A worm shaft in a powered finger carries a small bevel gear. Something must keep the gear in its place on the shaft and pass the worm's push to the bearing at its foot.

- Shaft: 2.415 mm in diameter, with two flats 2.0 mm apart.
- The gear's free face and the bronze bearing face lie 5.9 mm apart. The shaft's thick part ends 0.4 mm before the bearing face.
- End play at the bearing: about 0.05 mm.
- A second gear turns beside the shaft; its end is 2.2 mm from the shaft's axis.
- Push: up to 130 N, while turning slowly in grease.
- Yearly need: 750.

A plain ring does both jobs if it sits tight on the shaft. The bore is 2.4 mm, 0.015 mm under the shaft, so it presses on and holds the gear with no clip or thread. One end of the bore has a 0.2 mm lead-in to start it over the shaft.

At 5.85 mm long it leaves the 0.05 mm of end play. It also runs past the end of the shaft's thick part, so the ring's flat face meets the bronze and not the shaft's step.

The outside is 3.4 mm, which clears the neighbouring gear by 0.5 mm. The ring face has π/4 x (3.4² - 2.4²) = 4.6 mm², so 130 N make about 28 MPa on greased bronze. I turn it from 303 stainless, which cuts cleanly. The parted end is faced, because it may be the one that bears.

The model, in build123d:

```python
"""Thrust sleeve."""

from build123d import *

Z = Vector(0, 0, 1)
CUT = Mode.SUBTRACT
LEAD_IN, SMALL_LEAD_IN = 0.3, 0.2
THRUST_D, THRUST_BORE, THRUST_LENGTH = 3.4, 2.4, 5.85


def lead_in(mouth, inward, d, size=LEAD_IN):
    add(Solid.make_cone(d / 2 + size, d / 4, d / 4 + size, Plane(mouth, z_dir=inward)), mode=CUT)


def make_ring(inside, outside, length):
    with BuildPart() as part:
        with BuildSketch():
            Circle(outside / 2)
            Circle(inside / 2, mode=CUT)
        extrude(amount=length)
    return part.part


with BuildPart() as part:
    add(make_ring(THRUST_BORE, THRUST_D, THRUST_LENGTH))
    lead_in((0, 0, 0), Z, THRUST_BORE, SMALL_LEAD_IN)

result = part.part
```
